In a walking toy the two legs must always swing in opposite directions. This part couples them on top of the hip frame. Datum: the frame's vertical post and its deck; x is sideways, y backwards.

- Post: 6.4 mm across, 4.0 high, closed by an 8 mm washer head.
- Each leg ends in a 7 mm acetal ball, cut to 3.6 mm thick in x, centred at x ±11.7 and 1.9 above the deck. It moves ±3.8 mm in y.
- A spring, 5.6 mm outside and 14 long as fitted (3.9 N), lies along x at y −12, its axis level with the deck. Its lower half sits in a pocket of the deck, 14 mm long. It must bring the legs back to the middle from either side.
- Worst load: both balls pushed the same way with 164 N each.
- 100,000 a year, greased or dry.

Opposite motion from two balls either side of a post calls for a two-ended lever with a fork at each end. Acetal suits it, as it slides well on the post; it is moulded flat. The balls are acetal too, and dry this pair squeaks and wears, so both forks get silicone grease.

The plate is 3.8 mm thick, 0.2 less than the post's height, so the washer head keeps it on without clamping it. The bore is 6.55 mm.

Each fork is 7.2 mm wide, 0.2 over the ball, and open at its end, because the ball moves out from 11.7 to √(11.7² + 3.8²) = 12.3 mm from the pivot as the lever turns. The tines are 5.9 mm wide at the root. With the ball furthest out, 164 N × 3.4 mm over a section modulus of 22 mm³ gives 25 MPa.

A pocket 14 mm long and 2.9 deep covers the spring's upper half. When the lever turns, one end of this pocket and the opposite end of the deck's squeeze the spring, so a single spring centres both ways.

The part in FreeCAD (millimetres):

```python
"""Rocker. The origin is on the post's axis, midway through the plate: 1.9 mm above the deck."""

import math
import FreeCAD as App
import Part
from FreeCAD import Vector

WALL = 1.6
PLAY = 0.2  # on the diameter of a running fit
HIP_FACE_X = 16.3
HIP_PLATE = (2.8, 6.4)  # the cut ball's two flat faces, inward from HIP_FACE_X
BALL_D = 7
FINGER_X = HIP_FACE_X - sum(HIP_PLATE) / 2
ROCKER_T, ROCKER_W, ROCKER_POST_D = 3.8, 19, 6.4
CENTRING_ARM, CENTRING_SPRING = 12, dict(wire=0.6, outer=5.6, active_coils=7, free_length=17, fitted_length=14)


def tan(angle):
    return math.tan(math.radians(angle))


def both(points):
    """A symmetric outline from its half at +u."""
    return [*points, *((-u, v) for u, v in reversed(points) if u)]


def inset(points, by):
    """The polygon with all its sides moved in."""
    pairs = list(zip(points, [*points[1:], points[0]]))
    way = math.copysign(1, sum(a[0] * b[1] - a[1] * b[0] for a, b in pairs))
    normals = [Vector(a[1] - b[1], b[0] - a[0], 0).normalize() * way for a, b in pairs]
    moved = [Vector(*p, 0) + (m + n) * (by / (1 + m.dot(n))) for p, m, n in zip(points, [normals[-1], *normals], normals)]
    return [(p.x, p.y) for p in moved]


def outline(points, h):
    """The closed wire through these points at height h."""
    return Part.makePolygon([Vector(u, v, h) for u, v in [*points, points[0]]])


def prism(points, h0, h1, draft=1.0, at=None):
    """A drafted prism with this outline at height `at`; a positive draft narrows it upward."""
    at = h0 if at is None else at
    return Part.makeLoft([outline(inset(points, (h - at) * tan(draft)), h) for h in (h0, h1)], True, True)


def spring_window():
    """The outline and depth of the pockets in rocker and hip frame, each of which holds half of the centring spring."""
    end, r = CENTRING_SPRING["fitted_length"] / 2, CENTRING_SPRING["outer"] / 2 + 0.1
    return both([(end / 2, -CENTRING_ARM - r - 1.6), (end, -CENTRING_ARM - r), (end, r - CENTRING_ARM)]), r


(window, depth), t, fork = spring_window(), ROCKER_T / 2, (BALL_D + PLAY) / 2
slot_x = FINGER_X + 2.2 - 5  # the closed end of the fork's slot

profile = both([(FINGER_X - 2, -ROCKER_W / 2), (FINGER_X + 3, -fork - 3.6), (FINGER_X + 3, -fork - 0.6), (FINGER_X + 2.2, -fork),
                (slot_x, -fork), (slot_x, fork),
                (FINGER_X + 2.2, fork), (FINGER_X + 3, fork + 0.6), (FINGER_X + 3, fork + 3.6), (FINGER_X - 2, ROCKER_W / 2)])
rocker = Part.Face(outline(profile, -t)).extrude(Vector(0, 0, ROCKER_T))

# the upright edges in the slots' corners
corners = [e for e in rocker.Edges
           if abs(abs(e.CenterOfMass.x) - slot_x) < 1e-4 and abs(e.CenterOfMass.z) < 1e-4]
rocker = rocker.makeFillet(1, corners)

rocker = rocker.cut(Part.makeCylinder((ROCKER_POST_D + 0.15) / 2, ROCKER_T + 2, Vector(0, 0, -t - 1)))
rocker = rocker.fuse(prism(inset(window, -WALL), -t, depth + WALL - t, 0.6)).removeSplitter()
rocker = rocker.cut(prism(window, -t - 1, depth - t, 0.6, 0))

result = rocker
Part.show(result)
```
